We need the plate that ties the rear of a 345 g radio-controlled helicopter's frame together, one on each flank, 10,000 a year. Positions are behind the main shaft and above the floor, in mm. The plate lies against flat flanks 7.5 from the middle plane. M1.6 screws hold it to the boom mount at (46, 70.7) and (58.3, 70.7), and to the upper bearing block at (34, 89.05) and (39.5, 89.05). A canopy post is screwed on at (38.5, 83). Two M1.6 boom clamp bolts pass at (44.8, 63) and (59.2, 63). At (27.7, 56), into the motor mount, and at (46, 56) and (58.3, 56), into the boom mount, spacers seat on its outer face. Their spigots are 2.75 in diameter and 0.9 tall. The tail rotor pushes sideways with 1.7 N, 277.5 behind the shaft. Keep it light.

The tail's push turns the boom mount with 1.7 x 225 = 383 N mm. Two plates about 16 mm apart take that as 24 N each, in their own plane, where even a thin sheet is stiff. I rout the plate from 1 mm phenolic laminate, which is light and just deeper than the 0.9 mm spigots, so the spacers' shoulders seat before the spigots bottom.

The spigot holes are 2.8 mm and locate the spacers. All the others are 1.8 mm, clear of M1.6. The outline joins the low row of screws to the bearing block by a column at the front. Two windows save weight, one between the clamp bolts and one in the column. Their corners have a radius of 1.6 mm, so a 3 mm cutter does them. The edge is thinnest under the front spigot hole, at about 0.9 mm. Being flat with plain through holes, the same plate serves left and right.

The model, in build123d:

```python
"""Rear doubler, lying flat. x runs forward from the main shaft, so places behind it are negative; y is the height above the floor."""

import math
from build123d import *

BOOM_Z = 63
CLEAR = 1.8
MOTOR_TOP = 54
MOUNT_T, MOUNT_SCREWS_X = 4, (27, -27.7)
BLOCK_Z = 86.8
BLOCK_T = 4.5
BLOCK_SCREWS_X = (-39.5, -34)
BLOCK_SCREW_Z = BLOCK_Z + BLOCK_T / 2
PLATE_T = 1
SPIGOT_HOLE = 2.8
LOW_SCREW_Z, HIGH_SCREW_Z = MOTOR_TOP + MOUNT_T / 2, 70.7
BOOM_MOUNT_X, BOOM_MOUNT_Z, BOOM_MOUNT_SCREWS_X, BOOM_BOLTS_X = (-62, -41.5), (53.5, 73.5), (-46, -58.3), (-44.8, -59.2)
BOOM_WINDOW = (8.6, 7.6, 1.6)
POST_X = -38.5
POST_Z = 83


def cosd(a):
    return math.cos(math.radians(a))


def sind(a):
    return math.sin(math.radians(a))


def outline(corners):
    """A flat face through corners (x, y), or (x, y, radius) where they are rounded."""
    turns = []
    for a, b, c in zip(corners[-1:] + corners[:-1], corners, corners[1:] + corners[:1]):
        at = Vector(*b[:2])
        back, on = (Vector(*a[:2]) - at).normalized(), (Vector(*c[:2]) - at).normalized()
        radius, half = b[2] if len(b) > 2 else 0, back.get_angle(on) / 2
        run = radius * cosd(half) / sind(half)
        turns.append((at + back * run, at + (back + on).normalized() * (radius / sind(half) - radius) if radius else None, at + on * run))
    edges = [Edge.make_three_point_arc(*t) for t in turns if t[1] is not None]
    edges += [Edge.make_line(t[2], u[0]) for t, u in zip(turns, turns[1:] + turns[:1]) if (t[2] - u[0]).length > 1e-6]
    face = Face(Wire(edges))
    return face if face.normal_at().Z > 0 else -face


GUIDE_Z = BLOCK_Z + BLOCK_T
SPACED_SCREWS = [(x, LOW_SCREW_Z) for x in (MOUNT_SCREWS_X[1], *BOOM_MOUNT_SCREWS_X)]
DOUBLER_SCREWS = [(x, HIGH_SCREW_Z) for x in BOOM_MOUNT_SCREWS_X] + [(x, BLOCK_SCREW_Z) for x in BLOCK_SCREWS_X]
BOOM_BOLTS = [(x, BOOM_Z) for x in BOOM_BOLTS_X]
DOUBLER_HOLES = DOUBLER_SCREWS + BOOM_BOLTS + [(POST_X, POST_Z)]
BOOM_MOUNT_MID = sum(BOOM_BOLTS_X) / 2

rear, low = BOOM_MOUNT_X[0], BOOM_MOUNT_Z[0]
with BuildPart() as plate:
    with BuildSketch():
        add(outline([(rear, low, 2.5), (-24.7, low + 0.2, 2), (-24.7, 62, 4), (-29, 74, 10), (-29, GUIDE_Z, 2), (-42, GUIDE_Z, 2), (-47, 83, 8), (rear, 77, 5)]))
        with Locations((BOOM_MOUNT_MID, BOOM_Z)):
            RectangleRounded(*BOOM_WINDOW, mode=Mode.SUBTRACT)
        add(outline([(-40, 60.5, 1.6), (-29, 60.5, 1.6), (-34, 78, 1.6), (-40, 78, 1.6)]), mode=Mode.SUBTRACT)
        with Locations(*DOUBLER_HOLES):
            Circle(CLEAR / 2, mode=Mode.SUBTRACT)
        with Locations(*SPACED_SCREWS):
            Circle(SPIGOT_HOLE / 2, mode=Mode.SUBTRACT)
    extrude(amount=PLATE_T)

result = plate.part
```
